A removable shelf for the electronics of a spraying drone. It closes the opening in the body's roof, under a cover, and must lift out for access to the power board below.

- Opening: hexagon, 164 mm across flats, corner radius 7 mm, flats at 30°, 90° and so on about the centre, counted from the right-hand side, so that one flat lies straight ahead.
- Support: six posts with M3 threads at radius 72 mm, at those same angles.
- On top: flight controller 40 x 60 mm in the centre, long side fore and aft. Beside it, 42 mm left and right of centre, sit a receiver 24 x 40 mm and a power module 24 x 36 mm. All are taped down, about 110 g together.
- Five leads of 2.5 mm leave the controller's front and five its rear, and go down into the body. The power module's two supply leads, 2 mm and at battery voltage, come up beside the front five.
- Outdoor use under the cover. 200 a year. The shop routes sheet.

With 110 g to carry on six posts, strength decides nothing here. The shelf is 3 mm phenolic laminate, routed flat, which also insulates the electronics from the power board.

The outline follows the opening with 1 mm of gap all round: 162 mm across flats with 6 mm corners. It drops in and lifts out without catching. Six 3.4 mm holes take the post screws.

The leads pass through two slots, 34 x 14 mm, centred 48 mm ahead of and behind the middle. Their near edges lie 11 mm beyond the controller's ends, which gives the leads room to turn down. Their far edges stay about 15 mm from the nearest screw holes. Round slot ends suit the router. The rims of both slots are rounded to 1 mm radius, on top and underneath: the leads turn down past them, and on square rims the rotors' vibration could chafe them through. On top, the rounding leaves 10 mm of flat to the controller and about 14 mm to the screw holes. A corner-rounding cutter makes it, with the shelf turned over for the underside.

CAD program (build123d, mm):

```python
"""Deck."""

from math import cos, radians, sin, tan
from typing import NamedTuple
from build123d import *

ARMS = range(6)  # the drone has six arms, and the shelf as many posts
PLATE_T = 3
DECK_SIDE = 81
DECK_POST_R = 72
DECK_ROUND = 6
DECK_SLOT, DECK_SLOT_Y = (34, 14), 48
DECK_SLOT_ROUND = 1  # on the slots' rims at both faces, so that they don't chafe the leads
CLEAR = {3: 3.4, 4: 4.5, 5: 5.5, 6: 6.6}
DOWN = (0, 0, -1)


class Drilled(NamedTuple):
    """A hole from a point on the surface. With a pitch it is tapped over its depth."""
    at: tuple
    along: tuple
    d: float
    depth: float
    pitch: float = 0
    blind: bool = False
    sink: float = 0
    ream: bool = False
    flat: bool = False

    @property
    def drill_depth(self):
        return self.depth + 4 * self.pitch * self.blind


def clearance(at, along, size, depth, sunk=False):
    return Drilled(at, along, CLEAR[size], depth, sink=2.24 * size * sunk)


def polar(radius, angle, across=0):
    a = radians(angle)
    return radius * cos(a) - across * sin(a), radius * sin(a) + across * cos(a)


def lathe_section(points):
    with BuildSketch(Plane.XZ) as section:
        Polygon(*points, align=None)
    return section.sketch


def turned(points):
    """A solid of revolution about z from (radius, height) points."""
    with BuildPart() as solid:
        revolve(lathe_section(points), Axis.Z)
    return solid.part


def drill(holes):
    """Cuts these holes in the part that is being built."""
    tools = []
    for h in holes:
        r, core = h.d / 2, (h.d - h.pitch) / 2
        points = [(0, 0), (h.sink / 2, 0), (r, h.sink / 2 - r)] if h.sink else [(0, 0), (r, 0)]
        points += [(r, h.depth)] + [(core, h.depth), (core, h.drill_depth)] * bool(h.pitch and h.blind)
        points += [(0, h.drill_depth + core * tan(radians(31)) * (h.blind and not h.flat))]
        tools.append(Plane(h.at, z_dir=h.along).location * turned(points))
    add(tools, mode=Mode.SUBTRACT)


def hexagon(side, corner=None, radius=0, turn=0):
    """Flats at this distance from the centre, at 30, 90 degrees and so on unless turned; a second hexagon can cut the corners off."""
    with BuildSketch() as outline:
        RegularPolygon(side, 6, major_radius=False, rotation=turn)
        if corner:
            RegularPolygon(corner, 6, major_radius=False, rotation=30, mode=Mode.INTERSECT)
        if radius:
            fillet(outline.vertices(), radius)
    return outline.sketch


DECK_POINTS = [polar(DECK_POST_R, 30 + 60 * k) for k in ARMS]


def plate_holes(points, size=3, sunk=False, thick=PLATE_T):
    return [clearance((x, y, thick), DOWN, size, thick, sunk) for x, y in points]


def slots(size, points):
    with BuildSketch() as cuts:
        with Locations(*points):
            SlotOverall(*size)
    return cuts.sketch


DECK_HOLES = plate_holes(DECK_POINTS)


def deck_outline():
    return hexagon(DECK_SIDE, radius=DECK_ROUND) - slots(DECK_SLOT, [(0, DECK_SLOT_Y), (0, -DECK_SLOT_Y)])


outline = deck_outline()
holes = DECK_HOLES
thick = PLATE_T

with BuildPart() as part:
    extrude(outline, thick)
    # Before the holes are drilled, only the slots' rims lie within the posts' circle
    fillet([e for face in (0, -1) for e in part.edges().group_by(Axis.Z)[face] if e.center().length < DECK_POST_R], DECK_SLOT_ROUND)
    drill(holes)

result = part.part
```
